- Passes the swing of a speed lever's crank to a sleeve that slides along a rod, and so shifts a friction drive.
- Datum: the sleeve's axis, level, above the crank. The sleeve is 25 mm in outside diameter and ends 16 mm to the right of the crank pin's line. The tongue is fixed to its underside.
- Crank pin: 10 mm diameter, square to the sleeve. It swings 64 degrees each way on a 36 mm radius about a point 76 mm below the datum, so its height varies from 40 to 60.2 mm below it.
- The crank's face is 3.8 mm in front of the datum; the pin reaches from there to 6.2 mm behind it.
- A hand load of 30 N at 203 mm gives up to 386 N sideways at the pin, at the ends of the swing.
- Inside a guarded drive, dry and dusty. 20 a year.

The pin moves in an arc and the sleeve in a straight line, so the tongue needs an upright slot in which the pin can rise and fall. The slot is 10.1 mm wide, which leaves 0.1 mm of play. Its round end lies 32 mm below the sleeve's axis, 3 mm above the pin at its highest. The open end is at 66 mm, so the pin at its lowest is still wholly inside.

The plate is 10 mm thick and stands 0.8 mm clear of the crank. The pin reaches 9.2 mm into it.

At 32 mm wide it ends level with the sleeve, and each prong is 10.95 mm wide. The worst load bends a prong over 23 mm: 386 x 23.2 / (10 x 10.95² / 6) = 45 N/mm², far below S235's yield of 235.

S235 also welds readily to the sleeve. The piece is sawn from bright flat, whose faces need no work, and only the slot is milled.

The part in CadQuery (millimetres):

```python
"""Fork tongue. Its slot takes the crank's pin."""

import cadquery as cq

FORK_T = 10
SLEEVE_D = 25

slot = (
    cq.Workplane("XY", origin=(0, -3, -80))
    .box(2 * 5.05, FORK_T, 80 - 32, centered=(True, False, False))
    .edges("|Y")
    .fillet(5)
)

result = (
    cq.Workplane("XY", origin=(0, -3, -66))
    .box(2 * 16, FORK_T, 66 - SLEEVE_D / 2, centered=(True, False, False))
    .cut(slot)
)
```
